Design the cover under the front of a 5 kg floor robot. It keeps the wheel arms and the brush module in their open bearings. Datum: floor under the robot's middle; y forward.

- Chassis: flat at z 12; ahead of that a 30 degree ramp, radius 212 about (0, -60) at z 12.
- Wheel arms: axis at y 75, z 35. Journals 27.8 mm across at x ±102.3 to ±104.3, and 8 mm at ±145 to ±148.4.
- Brush pivots: 5 mm pins at y 107, z 32, at x -66 to -63 and 30 to 33. The brush's left arm, x -61.5, must stop after sinking 0.5 mm from z 18 at y 95.
- Keep clear: brush module behind y 96 for |x| under 90, but for its stop, and behind y 99 at its ramps, 2 mm wide at x -80, -18, 14 and 58; side brushes, 26 mm across, at (±108, 112), with their hubs' undersides at z 4.5; dust opening x -53 to -24, y 100 to 133; cliff sensors (±70, 133.5); shell screws (±36, 151).

Half the weight may slide over 20 mm sills. Yearly need: 200,000.

One moulding in PC-ABS does three jobs: it shuts the bearings, stops the brush and climbs. It is a 3 mm plate, from z 9 to 12, held by five countersunk screws so that no head catches on a sill.

Saddles rise from the plate under each journal and pin, with 0.15 mm of clearance. The arms and the brush module therefore drop in from below and need no bearing caps of their own. A small block under the brush's left arm is its lower stop.

The front edge continues the chassis's 30 degree ramp. It ends in a 0.8 mm land, since a feather edge would not fill and would chip. Two skids, 2.4 mm wide, carry the slope on down to z 4, so a sill's edge passes below the side brushes' hubs.

All features stand along z, so a plain open and shut mould makes it.

CAD program (CadQuery, mm):

```python
"""Bottom cover."""

import math
import cadquery as cq

DRAFT = 0.5
SHELL = 2.5
CLEAR = 3.2
LAND = 0.8
floor_z = 12
rim_z = 42
nose_y = 10
shell_screws = [(s * x, y) for x, y in ((137, -27), (85, -138), (36, 151)) for s in (-1, 1)]
ramp_slope, ramp_y, ramp_r = math.tan(math.radians(30)), -60, 212  # the nose's ramp is a cone that leaves the belly at this radius
skid_x = 15
skid_z = 4
skid_w = 2.4
wheel_stages = [(0.5, 12, 48), (0.6, 12, 44), (0.8, 12, 46)]
arm = sum(m * (a + b) / 2 for m, a, b in wheel_stages)
axle_y = 20
wheel_r = 35
pivot_y = axle_y + arm
case_x = 126.5
journal_r = 13.9
trunnion_d = 8
partition_x = 102.3
well_x = 145
brush_y = 66
brush_r = 18
float_y, float_z, float_range, float_arms = brush_y + 41, 32, (-2.5, 7.5), (-61.5, 28.5)
side_x = 108
side_y = 112
brush_well_step = (91.5, 91.5)
chute_well = (-54, -23, 99.5, 134)
cover_z, cover_y, wing_y, cover_screws = floor_z - 3, float_y - 6, 80, [(0, 135), *((s * x, y) for x, y in ((97.5, 95.5), (127, 97.5)) for s in (-1, 1))]
cliffs = [(-70, 133.5, 202), (70, 133.5, -22), (-157, -20, 90), (157, -20, 90)]


def polar(r, angle, x=0, y=0):
    return x + r * math.cos(math.radians(angle)), y + r * math.sin(math.radians(angle))


def block(x0, x1, y0, y1, z0, z1, draft=DRAFT):
    """A block, full size at z0 and narrowing by the draft up to z1."""
    return cq.Workplane("XY", origin=((x0 + x1) / 2, (y0 + y1) / 2, z0)).rect(x1 - x0, y1 - y0).extrude(z1 - z0, taper=draft)


def box(x0, x1, y0, y1, z0, z1, r=0):
    solid = block(x0, x1, y0, y1, z0, z1, 0)
    return solid.edges("|Z").fillet(r) if r else solid


def turned(y, *profile):
    """The (r, z) profile revolved about the upright axis through (0, y)."""
    return cq.Workplane("XZ", origin=(0, y, 0)).polyline(profile).close().revolve(360, (0, 0, 0), (0, 1, 0))


def saddle(x0, x1, half, top, y, z, d):
    """A block on the plate, hollowed for a journal along x."""
    journal = cq.Workplane("YZ", origin=(x0 - 1, y, z)).circle(d / 2).extrude(x1 - x0 + 2)
    return block(x0, x1, y - half, y + half, floor_z - 1, top).cut(journal)


def skid(x, front, back):
    """A runner under the belly, which it leaves at these two ends."""
    run = (floor_z - skid_z) / ramp_slope
    profile = [(front, floor_z), (front - run, skid_z), (back + run / 2, skid_z), (back, floor_z)]
    drafted = cq.Workplane(cq.Plane((x, 0, floor_z), (1, 0, 0), (0, 0, -1))).rect(skid_w, 400).extrude(floor_z, taper=DRAFT)
    return cq.Workplane("YZ", origin=(x - skid_w, 0, 0)).polyline(profile).close().extrude(2 * skid_w).intersect(drafted)


def floated(y, z, angle):
    """Where a point of the brush module lies when it has floated up by this angle."""
    return polar(math.dist((y, z), (float_y, float_z)), math.degrees(math.atan2(z - float_z, y - float_y)) - angle, float_y, float_z)


rest_y, rest_z = floated(float_y - 12, brush_r, float_range[0])

nose = turned(nose_y, (0, cover_z), (162.5, cover_z), (165, floor_z), (0, floor_z))
wing = box(brush_well_step[0] - 1, 200, wing_y, cover_y + 1, cover_z, floor_z)
cover = (
    box(-200, 200, cover_y, 200, cover_z, floor_z)
    .union(wing)
    .union(wing.mirror("YZ"))
    .intersect(nose)
    .union(box(float_arms[0] - 5, float_arms[0] + 5, rest_y - 2.4, cover_y + 3, cover_z, floor_z, 1))
    .union(box(float_arms[0], chute_well[1] + SHELL, chute_well[2] - SHELL, cover_y + 3, cover_z, floor_z, 1))
)
tabs = (
    box(partition_x - 4, case_x - 1, pivot_y - 9, wing_y + 3, cover_z, floor_z, 1)
    .union(box(well_x - 0.3, well_x + 5, pivot_y - 5, wing_y + 1, cover_z, floor_z, 1))
    .union(box(case_x - 3, well_x + 1, pivot_y - 1, wing_y + 3, cover_z, floor_z, 1))
)
cover = cover.union(tabs).union(tabs.mirror("YZ"))

# Saddles under the arms' journals and the brush's pivots, and the brush's rest
for support in (
    saddle(partition_x - 0.1, partition_x + 2.1, 8, wheel_r - 10, pivot_y, wheel_r, 2 * journal_r + 0.3),
    saddle(well_x + 0.1, well_x + 3.5, 4, wheel_r - 2, pivot_y, wheel_r, trunnion_d + 0.3),
):
    cover = cover.union(support).union(support.mirror("YZ"))
cover = (
    cover.union(saddle(float_arms[0] - 4.5, float_arms[0] - 1.9, 2.6, float_z - 1.5, float_y, float_z, 5.3))
    .union(saddle(float_arms[1] + 1.9, float_arms[1] + 4.5, 2.6, float_z - 1.5, float_y, float_z, 5.3))
    .union(block(float_arms[0] - 3, float_arms[0] + 3, rest_y - 1.5, rest_y + 0.9, floor_z - 1, rest_z - 0.07))
)

# The nose's ramp runs on down two skids, to below the side brushes' hubs
for x in (-skid_x, skid_x):
    cover = cover.union(skid(x, ramp_y + ramp_r + 1, cover_y + 0.5))
ramp_foot, ramp_top = (ramp_r + (z - floor_z) / ramp_slope for z in (0, rim_z))
cover = cover.cut(turned(ramp_y, (ramp_foot, 0), (ramp_top, rim_z), (ramp_top, 0)))
land = cq.Workplane("XY", origin=(0, ramp_y, 0)).circle(ramp_r - LAND / ramp_slope).extrude(rim_z)
cover = cover.intersect(land)  # the ramp ends in a land, not in a feather edge

brush_slot = cq.Workplane("XY", origin=(*polar(15, 43, side_x, side_y), cover_z - 1)).slot2D(30 + 29, 29, 43).extrude(floor_z - cover_z + 2)
cliff_x, cliff_y, cliff_angle = cliffs[1]
cliff_window = (
    box(-8, 8, -3.5, 12, cover_z - 1, floor_z + 1, 2)
    .rotate((0, 0, 0), (0, 0, 1), cliff_angle)
    .translate((cliff_x, cliff_y, 0))
)
for opening in (brush_slot, cliff_window):
    cover = cover.cut(opening).cut(opening.mirror("YZ"))
cover = cover.cut(
    box(chute_well[0] + 1, chute_well[1] - 1, chute_well[2] + 1, chute_well[3] - 1, cover_z - 1, floor_z + 1, 3)
).cut(
    cq.Workplane("XY", origin=(0, 0, cover_z - 1)).pushPoints(shell_screws[4:]).circle(9 / 2).extrude(floor_z - cover_z + 2)
)

underside = cq.Workplane(cq.Plane((0, 0, cover_z), (1, 0, 0), (0, 0, -1)))
cover = cover.copyWorkplane(underside).pushPoints([(x, -y) for x, y in cover_screws]).cskHole(CLEAR, 5.7, 90)

result = cover
```
